The upper body of an indoor robot stands on a steel mast, a 40 x 40 x 2 square tube. This part joins the mast to four posts below. Quantity: 300 a year.

Datum: the mast's axis; y runs along the robot.
- The posts take M8 cap screws, put in from above, at x ±50, y ±64. A flat aluminium deck lies between posts and foot.
- The joint to the mast is permanent.
- Cables rise through the deck into the mast. Their grommet has a rim 27 in diameter that stands 2 above the deck.
- Worst bending moment at the foot: 92 N m fore and aft, 44 N m sideways.
- Indoor air with some damp.

A flat plate welded to the tube is the plainest joint, and mild steel S235 welds well. The plate is laser-cut and painted together with the mast.

Fore and aft, 92 N m over 128 mm puts 719 N on each pair of screws. They lie 44 outside the tube's wall, so the plate has to carry 31.6 N m there. If only the tube's own width of 40 mm worked, a 6 mm plate would see 132 MPa. A 4 mm plate would see 297 and yield.

The plate measures 128 by 156, which leaves 14 from each screw's centre to the edge, enough for the 13 mm heads. A 30 mm hole in the middle clears the grommet's rim by 1.5 all round, so the plate lies flat on the deck, and it still falls within the tube's 36 mm bore.

The model, in CadQuery:

```python
"""Mast foot."""

import cadquery as cq

RAIL_Y = 64
PILLAR_X = 50
PILLARS = [(x, y) for y in (-RAIL_Y, RAIL_Y) for x in (PILLAR_X, -PILLAR_X)]
MAST_FOOT = (128, 156, 6)
LOOM_HOLE = 30
CLEAR = {3: 3.4, 4: 4.5, 5: 5.5, 6: 6.6, 8: 9}  # clearance holes, ISO 273

foot = (
    cq.Workplane("XY")
    .box(*MAST_FOOT, centered=(True, True, False))
    .edges("|Z")
    .fillet(12)
    .faces(">Z")
    .workplane(origin=(0, 0, 0))
    .hole(LOOM_HOLE)
    .faces(">Z")
    .workplane(origin=(0, 0, 0))
    .pushPoints(PILLARS)
    .hole(CLEAR[8])
)

result = foot
```
